A sheet-steel hood over a servo drive is open at its outer end and underneath, and this piece closes both against spatter and dust. The hood is 236 mm wide with a half-round top of 118 mm radius about the drive's axis. Measured from that axis and from the upright on which the hood is mounted, its side edges run down at 310 mm out, slope back from about 145 mm below the axis, and reach 200 mm below it at about 130 mm out. From there they run straight in to the upright. The motor ends 294 mm out. The hood's own flanges must seat on the upright before anything else touches it. 200 are needed a year.

End, slope and floor could be three plates, but that adds two seams across the width to weld and grind. One strip of 2 mm DC01 does it with two bends, about 73° and 17°, both at 2 mm inside radius.

The piece is as wide as the hood, 236 mm, and lies over the edges of its sides, so one outside corner seam runs right round. Its top is cut to the same 118 mm radius. The flat end stands 312 mm out, which leaves 16 mm behind the motor.

The floor stops 0.5 mm short of the upright. If it ran the full length, a small welding error would make it touch first and hold the flanges off. The outer edges are broken by 0.3 mm for the hands that carry the cover.

The part in FreeCAD (millimetres):

```python
"""Drive cover end. The origin is on the drive's axis, at the upright's outer face; Y is up and Z is out from the upright."""

import math

import FreeCAD as App
import Part
from FreeCAD import Vector

SHEET_BREAK = 0.3
SHEET_T = 2
SHEET_R = 2
COVER_R = 118
DRIVE_COVER_D, DRIVE_COVER_DROP, DRIVE_COVER_KNEE, DRIVE_COVER_CHIN = 312, 202, 131, 146
COVER_GAP = 0.5                 # between a cover's floor and the upright
DRIVE_COVER_LINE = [(0, DRIVE_COVER_D), (-DRIVE_COVER_CHIN, DRIVE_COVER_D), (-DRIVE_COVER_DROP, DRIVE_COVER_KNEE), (-DRIVE_COVER_DROP, COVER_GAP)]


def skin_edges(sheet, first):
    """The cut edges round one side of a bent sheet: the face first, and all that run on from it without a corner."""
    skin, rim = [first], []
    for face in skin:
        for edge in face.Edges:
            other = next(f for f in sheet.Faces if not f.isSame(face) and any(e.isSame(edge) for e in f.Edges))
            middle = edge.valueAt((edge.FirstParameter + edge.LastParameter) / 2)
            normal, other_normal = [f.normalAt(*f.Surface.parameter(middle)) for f in (face, other)]
            if math.degrees(normal.getAngle(other_normal)) > 45:
                rim.append(edge)
            elif not any(f.isSame(other) for f in skin):
                skin.append(other)
    return rim


def beside(line, gap):
    """The polyline that runs gap to the left of another."""
    ways = [(b - a).normalize() for a, b in zip(line, line[1:])]
    lefts = [Vector(0, -way.z, way.y) for way in ways]
    shifts = [(a + b) / (1 + a.dot(b)) for a, b in zip(lefts[:1] + lefts, lefts + lefts[-1:])]
    return [point + shift * gap for point, shift in zip(line, shifts)]


def rounded(points, radii):
    """A polygon's face; radii maps the number of a corner to its radius."""
    corners = []
    for k, point in enumerate(points):
        if k not in radii:
            corners.append([point])
            continue
        radius = radii[k]
        back = (points[k - 1] - point).normalize()
        ahead = (points[(k + 1) % len(points)] - point).normalize()
        half = back.getAngle(ahead) / 2
        start = point + back * (radius / math.tan(half))
        middle = point + (back + ahead).normalize() * (radius / math.sin(half) - radius)
        end = point + ahead * (radius / math.tan(half))
        corners.append([start, middle, end])
    edges = []
    for corner, following in zip(corners, corners[1:] + corners[:1]):
        if len(corner) == 3:
            edges.append(Part.Arc(*corner).toShape())
        edges.append(Part.LineSegment(corner[-1], following[0]).toShape())
    return Part.Face(Part.Wire(edges))


def bent_section(line, thickness, radius):
    """Bent sheet, lying to the left of a line that only turns left."""
    count = len(line)
    radii = {k: radius + thickness for k in range(1, count - 1)}
    radii.update({count + k: radius for k in range(1, count - 1)})
    return rounded(line + beside(line, thickness)[::-1], radii)


line = [Vector(-COVER_R, y, z) for y, z in DRIVE_COVER_LINE]

part = bent_section(line, SHEET_T, SHEET_R).extrude(Vector(2 * COVER_R, 0, 0))
top = Part.makeCylinder(COVER_R, SHEET_T, Vector(0, 0, DRIVE_COVER_D - SHEET_T), Vector(0, 0, 1), 180)
part = part.fuse(top).removeSplitter()
first = max(part.Faces, key=lambda f: f.CenterOfMass.z)
result = part.makeChamfer(SHEET_BREAK, skin_edges(part, first))

Part.show(result)
```
